- Inner half of a robot vacuum's right swing arm; holds the wheel motor and half the gear bearings.
- Datum: pivot axis at the plate's inboard face; u toward the axle, v down, w outboard.
- Motor on the pivot, inboard: 24.4 across, 30.8 long, boss 6.4, M2.5 holes at v = ±8.5.
- Chassis bearing: bore 28.3, w = -28.8.
- Axle bush 9 × 5 long at u = 52.1, w = 1 to 6. Gear pins, 2 mm, at u = 15 and 30.5, pressed into the outer case; their inboard ends lie at w = 1 and 2.9.
- Outer case: 2.2 mm screws at (36.5, ±15.6) and (-11, -14).
- Spring pulls 15 N toward +u at v = -24, w = 6.3; a 2.2 mm screw and a washer keep its hook on.
- Chassis stop and lift switch act below the pivot, at (12.6, 16.2), inboard, at the end of a 30° drop.
- Wheel, radius 35 about the axle, turns inboard of the plate.
- Worst load: 165 N up at the wheel, 10 inboard. The top shell's stop meets it on the plate's rim above the axle, at (50, -19.8).
- 100,000 a year.

Motor, bush and pins must keep their centres, so one PC-ABS moulding holds them all on a 2 mm plate.

The motor sits on the pivot axis, so its housing can be the pivot too. A sleeve 32 mm long surrounds it, and its last 6.5 mm, about 27.9 mm across, turns in the chassis bearing. At its thickest the sleeve's radius is 15 mm, which clears the wheel by 2 mm.

The bush is pressed into a boss about 13 mm across. The spring hooks round a 4.5 mm horn. Its pull bends the horn's root with 15 N × 4.3 mm, about 7 MPa, low enough for a load that never lets go. A finger 11 mm long, webbed to the sleeve, meets the stop and the switch.

Two arc-shaped spigots, 4 mm high, enter the case before the pins do, so that the pins find their seats. The second pin reaches 2.9 mm into its boss, or 3.4 mm if it is 0.5 mm over length. Spigots 3 mm high would lead it by only 0.1 mm, and the long pin would get there first; these lead even the long pin by 0.6 mm. The motor's screws bear on seats 2.4 mm thick, which keeps them short of the windings.

The model, in CadQuery:

```python
"""Right arm plate. x is u and z is w; it is drawn as the left plate, with y up, and mirrored at the end, so that y then points down like v."""

import math
import cadquery as cq

THICK = 3.0
THIN = 2.0
DRAFT = 1.0
DEEP_DRAFT = 0.6
SMALL_BLEND = 0.8
PLAY, RUN, TIGHT, LAND = 0.3, 0.15, 0.08, 2.6  # between mouldings; on a steel pin; press fit in plastic, and its length without draft
LEAD_IN = 0.4
PIN_ROOM = 0.6  # beyond the end of a pin between two blind seats; ISO 2338 pins may be 0.5 over length
SMALL_PILOT = 1.75
SMALL_CLEAR = 2.5
SIDES = (1, -1)  # left, right
MOTOR_PINION = (0.5, 12, 0.3)
WHEEL_STAGES = [(MOTOR_PINION, (0.5, 48, -0.3)), ((0.5, 12, 0.3), (0.5, 50, -0.3)), ((0.8, 12, 0.3), (0.8, 42, -0.3))]
WHEEL_STEPS = [a[0] * (a[1] + b[1]) / 2 for a, b in WHEEL_STAGES]
WHEEL_MOTOR = (24.4, 30.8, 6.4, 1.7, 2, 7, 8.5, 2.5)
MOTOR_SEAT = {2: THIN, 2.5: THIN + 0.4}
ARM_SLOPE = 6
ARM_PINS, ARM_L = (WHEEL_STEPS[0], sum(WHEEL_STEPS[:2])), sum(WHEEL_STEPS)
ARM_HEAD_R, ARM_FOOT_R, ARM_WALL = 15.2, 19.9, 1.8
ARM_LAYERS, GEAR_PIN, GEAR_PIN_Z = [(2.6, 5.6), (6.0, 9.5), (9.9, 15.0)], (2, 14), (1, 2.9)
ARM_SCREWS = [(36.5, 15.6), (36.5, -15.6), (-11, 14)]
SLEEVE_L = 32
JOURNAL_D = 28
JOURNAL_L = 6.5
HORN_R = 24
HORN_L = 8.2
HORN_D = 4.5
FINGER_R, FINGER_ANGLE, FINGER_D, FINGER_L = 20.5, 32, 4, 11
AXLE_D = 5
WHEEL_BUSH, BUSH_AT = (5, 9, 5), (1, 15.2)


def polar(radius, degrees):
    return radius * math.cos(math.radians(degrees)), radius * math.sin(math.radians(degrees))


def lean(height, draft=DEEP_DRAFT):
    """How far a drafted wall leans over a height."""
    return height * math.tan(math.radians(draft))


def belted(*discs):
    """The outline of a belt round the circles (x, y, r), taken anticlockwise."""
    pairs = list(zip(discs, discs[1:] + discs[:1]))
    ways = [math.atan2(b[1] - a[1], b[0] - a[0]) - math.acos((a[2] - b[2]) / math.dist(a[:2], b[:2])) for a, b in pairs]
    on = lambda c, t: (c[0] + c[2] * math.cos(t), c[1] + c[2] * math.sin(t))
    belt = cq.Workplane("XY").moveTo(*on(discs[0], ways[-1]))
    for k, (a, b) in enumerate(pairs):
        sweep = (ways[k] - ways[k - 1]) % math.tau
        belt = belt.threePointArc(on(a, ways[k] - sweep / 2), on(a, ways[k])).lineTo(*on(b, ways[k]))
    return belt.close()


def rods(points, d, z0, z1):
    return cq.Workplane("XY", origin=(0, 0, z0)).pushPoints(points).circle(d / 2).extrude(z1 - z0)


def post(at, d, z0, z1, draft=DEEP_DRAFT):
    """A drafted boss or core pin from z0, which is d across at its tip z1."""
    height = abs(z1 - z0)
    base = cq.Plane(origin=(at[0], at[1], z0), xDir=(1, 0, 0), normal=(0, 0, z1 - z0))
    cone = cq.Solid.makeCone(d / 2 + lean(height, draft), d / 2, height)
    return cq.Workplane(obj=cone.moved(cq.Location(base)))


def pilot(at, d, mouth, bottom):
    """A cored hole for a thread-forming screw; it has its size 4 below the mouth."""
    return post(at, d - 2 * lean(abs(bottom - mouth) - 4), mouth, bottom)


def seat(at, d, mouth, bottom):
    """A cored seat for a pin or bush: a straight land at its bottom, and draft from there to the mouth."""
    land = bottom + math.copysign(LAND, mouth - bottom)
    return turned([(0, mouth), (d / 2 + lean(abs(mouth - land), DRAFT), mouth), (d / 2, land), (d / 2, bottom), (0, bottom)]).translate((at[0], at[1], 0))


def lead_in(at, d, mouth, bottom):
    """The chamfer at the mouth of a hole."""
    return post(at, d - 0.2, mouth, mouth + math.copysign(LEAD_IN + 0.1, bottom - mouth), 45)


def turned(profile, start=0, sweep=360):
    """A profile of radii and heights, turned about z."""
    return cq.Workplane("XZ").polyline(profile).close().revolve(sweep, (0, 0, 0), (0, 1, 0)).rotate((0, 0, 0), (0, 0, 1), start)


ORIGIN = (0, 0)
FINGER_AT = polar(FINGER_R, FINGER_ANGLE + ARM_SLOPE - 90)
MOTOR_SCREWS = [(0, s * WHEEL_MOTOR[6]) for s in SIDES]

axle, collar = (ARM_L, 0), JOURNAL_L - SLEEVE_L
bush_top = BUSH_AT[0] + WHEEL_BUSH[2] - 0.2

plate = (
    belted((0, 0, ARM_HEAD_R), (ARM_L, 0, ARM_FOOT_R)).extrude(THIN)
    .union(belted((0, 8, 10), (0, HORN_R, 4.5)).extrude(THIN))
    .union(belted((6, -7, 5), (*FINGER_AT, 3.2)).extrude(THIN))
    .union(belted((-6, 8, 6), (*ARM_SCREWS[2], 3)).extrude(THIN))
    .union(post(ORIGIN, JOURNAL_D + 1.2, 0, collar, DRAFT))
    .union(post(axle, WHEEL_BUSH[1] + 4, THIN, bush_top))
)

# Blend the roots of the sleeve and of the bush boss
plate = plate.edges("%CIRCLE").filter(lambda e: e.IsClosed() and -1 < e.Center().z < THIN + 1).fillet(SMALL_BLEND)

plate = (
    plate
    .union(post(ORIGIN, JOURNAL_D - 0.2, collar, -SLEEVE_L, DRAFT))
    .union(post(FINGER_AT, FINGER_D - 0.2, 0, -FINGER_L))
    .union(post((0, HORN_R), HORN_D, THIN, HORN_L))
    .union(rods([(ARM_PINS[0], 0)], 5, THIN, ARM_LAYERS[0][0] - 0.2))
    .union(post((ARM_PINS[1], 0), 4.8, THIN, ARM_LAYERS[1][0] - 0.2))
    # Raised seats that keep the screws short of the motor's windings
    .union(rods(MOTOR_SCREWS, 5, THIN, MOTOR_SEAT[WHEEL_MOTOR[7]]))
)

# Webs from the sleeve to the finger and to the horn
finger_web = belted((FINGER_AT[0] / 2, FINGER_AT[1] / 2, 1.1), (*FINGER_AT, 1.1)).extrude(FINGER_L / 2, taper=DRAFT)
horn_web = cq.Workplane("XY").moveTo(0, (HORN_R * 1.5 - 1.5) / 2).rect(2, HORN_R / 2 - 1.5).extrude(4, taper=DRAFT)
plate = plate.union(finger_web.mirror("XY")).union(horn_web.mirror("XY"))

# A spigot at each end guides the case before the pins enter, even a pin 0.5 over length
for u, r, start in ((0, ARM_HEAD_R - ARM_WALL - RUN, 105), (ARM_L, ARM_FOOT_R - ARM_WALL - RUN, -75)):
    spigot = turned([(r - 1.3, THIN), (r, THIN), (r - 0.05, THIN + 3), (r - 0.05 - LEAD_IN, THIN + 4), (r - 1.25, THIN + 4)], start, 150)
    plate = plate.union(spigot.translate((u, 0, 0)))

# Seats of the gear pins
for u, layer, z, room in zip(ARM_PINS, ARM_LAYERS, GEAR_PIN_Z, (0, PIN_ROOM)):
    plate = plate.cut(lead_in((u, 0), GEAR_PIN[0] + 0.05, layer[0] - 0.2, 0)).cut(seat((u, 0), 2.05, ARM_LAYERS[1][0], z - room))

motor_core = post(ORIGIN, WHEEL_MOTOR[0] + 0.2, -SLEEVE_L, 0).faces(">Z").edges().fillet(SMALL_BLEND)
plate = (
    plate
    .cut(lead_in(axle, WHEEL_BUSH[1], bush_top, 0))
    .cut(motor_core)
    .cut(rods([ORIGIN], WHEEL_MOTOR[2] + 0.1, 0, THICK))
    .cut(rods(MOTOR_SCREWS, WHEEL_MOTOR[7] + PLAY, 0, THICK))
    .cut(rods([axle], AXLE_D + 0.6, 0, THIN))
    .cut(seat(axle, WHEEL_BUSH[1] - TIGHT, ARM_LAYERS[1][0], BUSH_AT[0]))
    .cut(rods(ARM_SCREWS, SMALL_CLEAR, 0, THIN))
    .cut(pilot((0, HORN_R), SMALL_PILOT, HORN_L, 0))
)

result = plate.mirror("XZ")
```
